A wheelchair's drive unit hangs on the lower end of a hollow frame beam. This part joins the two, and carries a small anti-tip wheel behind.

From the wheel's axle:
- The beam rises forward at 36.5 degrees and starts 70 mm along that line. Inside it is 56 mm high and 36 mm wide.
- Screws through the beam's outer wall, as (along, across): M8 at (86, ±14) and (195, −14); M6 for a mudguard at (164, 14) and (195, 14).
- Outside: a reducer, 120 mm flange, with six M5 screws on a 108 mm circle, one of them 15 degrees above straight ahead. Its 68 mm spigot must reach the motor housing inside, which has four M4 screws on a 78 mm circle, one of them straight ahead.
- Anti-tip wheel: M8 axle, 130 mm behind and 82 mm below.
- Load: 680 N at the tyre, 60 mm outboard; 42 N m peak torque.
- 1,000 a year, the same for both sides.

Everything here bolts to one plane, so a flat plate does the job: 10 mm 6061-T6, laser-cut, then drilled and tapped. The wheel's load gives 680 N × 60 mm = 41 N m. Even if all of it bends the plate flatwise at the beam's mouth, 55 × 10 mm, that is 44 MPa. Ten millimetres also gives the M8 screws 1.25 diameters of thread.

The plate's tongue slides into the beam, 55.4 mm high in 56, and lies on the outer wall. The screws draw it there, so the thin wall is clamped and can't be crushed. It runs to 210 mm, which spreads the screws 109 mm along the beam.

The centre hole is 68.5 mm. It clears the reducer's spigot, so reducer and motor centre on each other and not on a laser-cut edge. A narrowing arm reaches back to the anti-tip axle. That arm and the tongue have windows to save mass. The plate is flat and tapped through, so one part serves both sides.

The model, in CadQuery:

```python
"""Motor plate."""

import math
import cadquery as cq


def heading(a, b):
    return math.degrees(math.atan2(b[1] - a[1], b[0] - a[0]))


CLEAR = {3: 3.4, 4: 4.5, 5: 5.5, 6: 6.6, 8: 9}
TYRE_D = 254
AXLE = (0, TYRE_D / 2)
BEAM_ANGLE = 36.5
BEAM_H = 60
BEAM_WALL = 2
TONGUE = BEAM_H / 2 - BEAM_WALL - 0.3  # half the height of the plates that slide into a beam
MOTOR_PLATE_BOLTS = [(86, -14), (86, 14), (195, -14)]  # tapped here; the screws pass through close holes in the beam's wall
MUD_SCREWS = [(164, 14), (195, 14)]

MOTOR_PLATE_T = 10
REDUCER_D = 120
REDUCER_PCD = 108
PILOT_D = 68
CAN_PCD = 78
ANTI_TIP = (-130, 45)


def belt(x1, r1, x2, r2):
    """A plate whose edge runs round two circles on the x axis, as a belt would."""
    t = math.acos((r1 - r2) / (x2 - x1))
    c, s = math.cos(t), math.sin(t)
    return (
        cq.Workplane("XY")
        .moveTo(x1 + r1 * c, r1 * s)
        .threePointArc((x1 - r1, 0), (x1 + r1 * c, -r1 * s))
        .lineTo(x2 + r2 * c, -r2 * s)
        .threePointArc((x2 + r2, 0), (x2 + r2 * c, r2 * s))
        .close()
        .extrude(MOTOR_PLATE_T)
    )


# The tongue and the arm are drawn along x, then turned about the axle
window = (
    cq.Workplane("XY")
    .polyline([(102, -17), (180, -17), (180, 3), (153, 3), (153, 17), (102, 17)])
    .close()
    .extrude(MOTOR_PLATE_T)
    .edges("|Z")
    .fillet(6)
)
tongue = (
    cq.Workplane("XY")
    .box(210, 2 * TONGUE, MOTOR_PLATE_T, centered=(False, True, False))
    .edges("|Z and >X")
    .fillet(6)
    .cut(window)
    .cut(cq.Workplane("XY").pushPoints(MOTOR_PLATE_BOLTS).circle(8 / 2).extrude(MOTOR_PLATE_T))  # M8
    .cut(cq.Workplane("XY").pushPoints(MUD_SCREWS).circle(6 / 2).extrude(MOTOR_PLATE_T))  # M6
    .rotate((0, 0, 0), (0, 0, 1), BEAM_ANGLE)
)

reach = math.dist(AXLE, ANTI_TIP)
arm = (
    belt(0, 27, reach, 12)
    .cut(belt(75, 10, 130, 5))
    .cut(cq.Workplane("XY").center(reach, 0).circle(8 / 2).extrude(MOTOR_PLATE_T))  # M8
    .rotate((0, 0, 0), (0, 0, 1), heading(AXLE, ANTI_TIP))
)

plate = (
    cq.Workplane("XY")
    .circle(REDUCER_D / 2)
    .extrude(MOTOR_PLATE_T)
    .union(tongue)
    .union(arm)
    .cut(cq.Workplane("XY").circle(PILOT_D / 2 + 0.25).extrude(MOTOR_PLATE_T))
    .cut(cq.Workplane("XY").polarArray(CAN_PCD / 2, 0, 360, 4).circle(CLEAR[4] / 2).extrude(MOTOR_PLATE_T))
    .cut(cq.Workplane("XY").polarArray(REDUCER_PCD / 2, 15, 360, 6).circle(5 / 2).extrude(MOTOR_PLATE_T))  # M5
)

result = plate
```
